Rear half of a two-part piston for a small air cylinder. It must seal the rear chamber, cover the position magnet and carry the ring that guides the piston.

- Rod stem 6.47 mm; an M6 nut, 10 mm across flats, bears on the rear face at 2.5 kN.
- Front half: a hub 11.8 mm across stands 2.1 mm from a 24.5 mm land and takes the clamp force. Its bore has a 1 mm chamfer, where a 6.5 x 1 mm O-ring must be pressed onto the stem.
- Magnet 20 x 12 x 2 mm, round that hub.
- Guide ring: 22 mm bore, 3 mm long, 0.1 mm of end play, 93 N sideways.
- Seal: standard 25 x 19 x 3.25 mm U-cup, lips to the rear, stretched on.
- Cylinder bore 25 mm, to be touched by ring and seal only.
- A soft stop, 18 to 21.8 mm across, meets the rear face.

Yearly need: 20,000.

Magnet and guide ring can share the same 3 mm of length if one sits inside the other. So this half ends in a cup: 20.2 mm inside for the magnet, 21.96 mm outside as the ring's seat. The wall between is 0.88 mm, enough to turn in 6061-T6, which also lets the magnet's field through.

The cup is 2 mm deep and the hub 2.1 mm long, so hub and floor meet first. That leaves the 0.1 mm of end play, and the nut's force bypasses ring and magnet. A 1 mm chamfer at the floor's bore completes the V that presses the O-ring onto the stem.

Behind the cup come a 24.5 mm land, a seal groove 19 mm across and 3.5 mm wide, and a 23 mm flange that meets the stop. The land stays 0.25 mm off the bore. Ring seat, cup, bore and groove are all turned in one chucking, because any runout between them would use up the guide's play.

CAD program (FreeCAD, mm):

```python
"""Guide half. The rear half: a cup over the magnet, whose outside is the guide ring's seat."""

import FreeCAD as App
import Part
from FreeCAD import Vector

BREAK = 0.2
FLANGE_D, FLANGE_L = 23, 1
GROOVE_D, GROOVE_W = 19, 3.5  # the groove of a standard 25 x 19 x 3.25 pneumatic U-cup
LAND_D, LAND_L = 24.5, 0.8
VEE = 1
MAGNET_D = 20
MAGNET_L = 2
MAGNET_PLAY = 0.2
GUIDE_BORE = 22
GUIDE_L = 3
GUIDE_PLAY = 0.04
STEM_FIT_D = 6.5
STEP_D = GUIDE_BORE - GUIDE_PLAY
CUP_D = MAGNET_D + MAGNET_PLAY


def piston_disc():
    """What both piston halves share: flange, seal groove and land."""
    groove_top = FLANGE_L + GROOVE_W
    return [
        (STEM_FIT_D / 2, BREAK),
        (STEM_FIT_D / 2 + BREAK, 0),
        (FLANGE_D / 2, 0),
        (FLANGE_D / 2, FLANGE_L),
        (GROOVE_D / 2, FLANGE_L),
        (GROOVE_D / 2, groove_top),
        (LAND_D / 2, groove_top),
        (LAND_D / 2, groove_top + LAND_L),
    ]


disc_top = FLANGE_L + GROOVE_W + LAND_L
top = disc_top + GUIDE_L
cup_floor = top - MAGNET_L

# half section as (radius, z), from the bore around the outside and back through the cup
profile = piston_disc() + [
    (STEP_D / 2, disc_top),
    (STEP_D / 2, top - BREAK),
    (STEP_D / 2 - BREAK, top),
    (CUP_D / 2 + BREAK, top),
    (CUP_D / 2, top - BREAK),
    (CUP_D / 2, cup_floor),
    (STEM_FIT_D / 2 + VEE, cup_floor),
    (STEM_FIT_D / 2, cup_floor - VEE),
]
points = [Vector(r, 0, z) for r, z in profile]
section = Part.Face(Part.makePolygon(points + [points[0]]))
half = section.revolve(Vector(0, 0, 0), Vector(0, 0, 1), 360)

result = half
Part.show(result)
```
